A 130-size toy motor has to be held down on a car's plastic deck by children with one screwdriver.

Measure from the middle of the deck's top, x forward, y left. The motor lies on a flat, axis across the car at x 5, height 7.7. Its steel can is 20.4 mm across the round and 15.4 over the flats. The front face is at y -14, with the shaft to the right. At mid-height each side of the can has an opening 2 mm long and 3.5 high, centred 2.5 mm behind that face.

The deck is 2.5 mm thick, with 2.3 mm holes at x -7.5 and 17.5, y -2.5. Tapping screws 2.2 x 8 come up through them. Don't bend the deck or let the motor creep along its axis.

Stall torque is 3.5 mN m; the belt on the shaft slips at 0.6 N. Room: x -20 to 20, y -17 to 11, height 25. Yearly need: 50,000.

I make it a bridge of injection-moulded ABS, which is springy enough to snap over the can. It is 29 mm long, and its feet stand on the deck. The roof's underside is at 15.55 mm, 0.15 clear of the motor, so tightening the screws pulls on the feet and bends nothing.

The arch is 20.3 mm across for a 20.4 mm can, so the legs nip its sides. Below that they open by 3° to 21.2 mm at the feet, which leads the can in.

A finger on the rear leg reaches 4.2 mm beyond the 12 mm wide bridge. It carries a key 1.8 mm long and 0.4 proud, which snaps into the can's 2 mm opening and leaves 0.1 mm of play each way along the axis.

The screws reach 5.5 mm into 1.8 mm pilot holes. Two pockets in each leg limit sink marks. A pad on the roof has one spare rod hole.

The part in build123d (millimetres):

```python
"""Motor holder. Its origin is the point x 5, y -2.5 on the deck's top. Its feet seat on z = 0, the deck, so the screws bend nothing. The legs spring apart until the key snaps into the can's lance."""

import math
from build123d import *

PITCH = 5
PLATE_HOLE_D = 1.98  # the pad's spare hole, for a 2 mm rod
PILOT_D = 1.8  # takes a tapping screw
LEAD_IN = 0.3
DRAFT, LEAST_DRAFT = 1, 0.6
SHUT_DRAFT = 3  # on the edge of an opening along which a mould's halves shut on each other
SIDES = (-1, 1)  # rear, front
MOTOR_D = 20.4
MOTOR_FLATS = 15.4
MOTOR = (PITCH, MOTOR_FLATS / 2)
MOTOR_FACE_Y = -14
LANCE_Z = -2.5
LANCE_L = 2
HOLDER_L, HOLDER_W, HOLDER_R, HOLDER_Y, HOLDER_SCREWS = 29, 12, 0.6, -PITCH / 2, 5 * PITCH
LEG_H, ROOF_L, ROOF_T = 15, 19, 1.4
PAD_L, PAD_W, PAD_H = 6, 7, 1
PILOT_L = 7.5
SADDLE_D, HEADROOM = MOTOR_D - 0.1, 0.15  # the legs nip the can's sides, and the roof stays off its flat
POCKET_L, POCKET_W, POCKET_Y, POCKET_H = 1.9, 2.6, 3.5, 13.7  # in line with the screws
KEY_Y, KEY_L, KEY_H, KEY_OUT = MOTOR_FACE_Y - LANCE_Z - HOLDER_Y, LANCE_L - 0.2, 3, 0.4  # in the can's rear lance, it holds the motor both ways
FINGER_T, FINGER_H, FINGER_REACH = 1.4, 9.3, KEY_L / 2 + LEAD_IN - KEY_Y  # on the rear leg, it carries the key
UP = (Align.CENTER, Align.CENTER, Align.MIN)


def both(values):
    return [side * v for side in SIDES for v in values]


def taper(length, draft=DRAFT):
    return length * math.tan(math.radians(draft))


def holder_saddle():
    """The arch for the 130 can. Its flanks run off the round at a tangent and open toward the feet, which leads the can in"""
    axis, lean = MOTOR[1] + HEADROOM, math.radians(SHUT_DRAFT)
    x, z = SADDLE_D / 2 * math.cos(lean), axis + SADDLE_D / 2 * math.sin(lean)
    flare = x + taper(z, SHUT_DRAFT)
    with BuildSketch(Plane.XZ) as saddle:
        with Locations((0, axis)):
            Circle(SADDLE_D / 2)
            Rectangle(SADDLE_D, MOTOR_FLATS, mode=Mode.INTERSECT)
        Polygon((-flare, 0), (flare, 0), (x, z), (-x, z), align=None)
    return saddle.sketch


roof = MOTOR_FLATS + HEADROOM + ROOF_T
side = -SADDLE_D / 2
with BuildPart() as holder:
    with BuildSketch():
        Rectangle(HOLDER_L, HOLDER_W)
    extrude(amount=roof, taper=LEAST_DRAFT)
    with Locations(*[(x, 0, LEG_H) for x in both([(ROOF_L + HOLDER_L) / 4 + 1])]):
        Box((HOLDER_L - ROOF_L) / 2 + 2, HOLDER_W, roof, align=UP, mode=Mode.SUBTRACT)
    fillet([e for e in holder.edges() if abs(e.center().X) > HOLDER_L / 2 - HOLDER_R and e.center().Z > 0], HOLDER_R)
    fillet(holder.edges().group_by(Axis.Z)[-1].filter_by(Axis.Y), HOLDER_R)
    with BuildSketch(Plane.XY.offset(roof)):
        RectangleRounded(PAD_L, PAD_W, HOLDER_R)
    extrude(amount=PAD_H, taper=DRAFT)
    with BuildSketch():  # the finger
        with Locations((side, -FINGER_REACH / 2)):
            Rectangle(2 * FINGER_T, FINGER_REACH)
    extrude(amount=FINGER_H, taper=LEAST_DRAFT)
    with BuildSketch(Plane.YZ):  # the finger rises from the foot like a gusset
        Polygon((-FINGER_REACH, 0), (-HOLDER_W / 2, 0), (-FINGER_REACH, FINGER_H - KEY_H), align=None)
    extrude(amount=-HOLDER_L / 2, mode=Mode.SUBTRACT)
    extrude(holder_saddle(), amount=HOLDER_W, both=True, mode=Mode.SUBTRACT)
    with BuildSketch(Plane.XZ.offset(-KEY_Y)):  # the key, with a ramp under it
        Polygon((side - LEAD_IN, FINGER_H - KEY_H), (side + KEY_OUT, MOTOR[1]),
                (side + KEY_OUT, FINGER_H), (side - LEAD_IN, FINGER_H), align=None)
    extrude(amount=KEY_L / 2, both=True)
    with BuildSketch():
        with GridLocations(HOLDER_SCREWS, 2 * POCKET_Y, 2, 2):
            Rectangle(POCKET_L, POCKET_W)
    extrude(amount=POCKET_H, taper=LEAST_DRAFT, mode=Mode.SUBTRACT)
    with GridLocations(HOLDER_SCREWS, 0, 2, 1):
        Cone(PILOT_D / 2, PILOT_D / 2 - taper(PILOT_L, LEAST_DRAFT), PILOT_L, align=UP, mode=Mode.SUBTRACT)
        Cone(PILOT_D / 2 + LEAD_IN, 0, PILOT_D / 2 + LEAD_IN, align=UP, mode=Mode.SUBTRACT)
        with Locations((0, 0, PILOT_L)):
            Cone(PILOT_D / 2, PILOT_D / 2 + taper(LEG_H - PILOT_L), LEG_H - PILOT_L, align=UP, mode=Mode.SUBTRACT)
    with Locations((0, 0, roof + PAD_H)):
        Hole(PLATE_HOLE_D / 2)

result = holder.part
```
